A status LED at the back of a server bay has to show at the front of a drive tray. This part carries its light past the drive. Datum, in mm: y rearward from the drive's front face, z up from the tray's underside; the part lies in one upright plane.
- LED: z 8.6, face at y 149.5 ±0.5; keep a gap of 0.5 to 2.
- Front window: a 2.2 hole at z 8.6, its outer face at y -41.5.
- Sheet at y -8 with a 2.8 hole at z 8.6.
- Screw heads, 6 across, at y 16.9 and 118.5, z 7.25. The holder needs about 1 mm of plastic between them and the part.
- A second pipe runs above, its underside at z 14.8.
- Space across the plane: 2.2.
- The part is laid into its holder from the side and must not creep lengthwise.
- 200,000 a year.

At z 8.6 a straight pipe would run through both screw heads, which reach z 10.25. So the pipe leaves the LED level, rises 4.1 mm to z 12.7 over the screws, and comes down again before the sheet.

It is clear polycarbonate, 2 mm across, which passes the 2.2 mm window with 0.1 mm a side. The bends have a 15 mm radius. Light running along the inside of a bend meets the outer wall at an angle whose sine is 14/16, or 61 degrees. Polycarbonate reflects fully above about 39 degrees, so the bends keep that light in.

The rear end stops at y 148.3, which leaves 0.7 to 1.7 mm to the LED. The front end is 0.5 mm inside the window's face and has a 0.4 mm chamfer to help it in.

A lug 3 mm long on the underside, from y -5.5, fixes the pipe lengthwise. A polished open-and-shut mould makes the part, gated away from both ends.

CAD program (FreeCAD, mm):

```python
"""Lower light pipe."""

import math

import FreeCAD as App
import Part
from FreeCAD import Vector

PLAY = 0.2
PIPE_END = 148.3
PIPE_D = 2
PIPE_TIP = -41
PIPE_Z, PIPE_RISE, PIPE_LUG_Y = 8.6, 4.1, -5.5  # height at the ends, rise between them, the lug's y
PIPE_BENDS, PIPE_BEND_R, PIPE_LUG = (-4, 11, 125, 140), 15, (3, 0.9, 1.4)


def pipe_path(z, rise):
    """The middle line of a light pipe in (y, z); the lower one rises over the drive's screws."""
    points = [(PIPE_TIP, z), *zip(PIPE_BENDS, (z, z + rise, z + rise, z)), (PIPE_END, z)]
    points = [Vector(0, y, h) for y, h in points]
    edges = []
    start = points[0]
    for before, corner, after in zip(points, points[1:], points[2:]):
        back = (before - corner).normalize()
        ahead = (after - corner).normalize()
        half = back.getAngle(ahead) / 2
        length = PIPE_BEND_R / math.tan(half)
        inward = (back + ahead).normalize()
        arc_start = corner + back * length
        arc_middle = corner + inward * (PIPE_BEND_R / math.sin(half) - PIPE_BEND_R)
        arc_end = corner + ahead * length
        edges.append(Part.LineSegment(start, arc_start).toShape())
        edges.append(Part.Arc(arc_start, arc_middle, arc_end).toShape())
        start = arc_end
    edges.append(Part.LineSegment(start, points[-1]).toShape())
    return Part.Wire(edges)


def pipe_lug(z, y):
    """The lug that locates a light pipe in its holder. It points away from the other pipe."""
    bottom = z - PIPE_D / 2 - PIPE_LUG[1]
    return Part.makeBox(
        PIPE_LUG[2], PIPE_LUG[0], z + PLAY - bottom, Vector(-PIPE_LUG[2] / 2, y, bottom)
    )


def light_pipe(z, rise, lug_y):
    profile = Part.Wire(Part.makeCircle(PIPE_D / 2, Vector(0, PIPE_TIP, z), Vector(0, 1, 0)))
    pipe = pipe_path(z, rise).makePipeShell([profile], True, False)
    tip = min(pipe.Faces, key=lambda face: face.CenterOfMass.y)
    pipe = pipe.makeChamfer(0.4, tip.Edges)
    return pipe.fuse(pipe_lug(z, lug_y))


result = light_pipe(PIPE_Z, PIPE_RISE, PIPE_LUG_Y)
Part.show(result)
```
